Please design the seal between the electronics housing of a spraying drone and its lid. Seen from above, with the origin at the housing's centre, the joint follows a straight-sided outline with corners at (172, 40), (122, 80), (80, 122), (0, 134), (−80, 122), (−122, 80) and (−162, 40), mirrored about the x axis.

The housing's rim lies 25 mm above the origin and 0.6 to 2.4 mm inside that outline, and the lid's edge 0.5 to 2.8 mm inside it. The lid stands on four posts, which fix the gap between the two faces at 2 mm. The posts leave 10.5 mm free inside the outline.

The lid comes off for service and goes back on the same seal. It must keep out rain, spray mist and hose water at low pressure. 3,000 a year.

The posts set the gap, so the seal must fill 2 mm without pushing the lid up. Closed-cell foam 3 mm thick is squeezed by a third, which takes up unevenness in both mouldings at little force. It is self-adhesive and stays on the housing when the lid comes off.

The ring runs from 1 to 5 mm inside the outline. Only the first 1.4 mm is pinched between both edges. A strip that narrow would be taller than it is wide and would roll over, so the foam is 4 mm wide and its inner part hangs free inside the housing. The outer edge stays 0.4 mm behind the housing's face and 0.5 mm behind the lid's, so it shows only as a line in the 2 mm gap.

It is die-cut from sheet in one piece, so no corner has a joint that could leak.

The part in FreeCAD (millimetres):

```python
"""Canopy gasket."""

import FreeCAD as App
import Part
from FreeCAD import Vector

Z = Vector(0, 0, 1)
BODY_SIDE = [(172, 40), (122, 80), (80, 122), (0, 134), (-80, 122), (-122, 80), (-162, 40)]
BODY_PLAN = BODY_SIDE + [(x, -y) for x, y in BODY_SIDE[::-1]]
BODY_RIM = 25
GASKET_T = 3
GASKET_EDGES = (1, 5)


def body_outline(inset, z):
    points = [Vector(x, y, z) for x, y in BODY_PLAN]
    plan = Part.Face(Part.makePolygon(points + points[:1]))
    if inset:
        plan = plan.makeOffset2D(-inset, join=2)
    return plan


outer, inner = [body_outline(inset, BODY_RIM).extrude(Z * GASKET_T) for inset in GASKET_EDGES]
gasket = outer.cut(inner).removeSplitter()

result = gasket
Part.show(result)
```
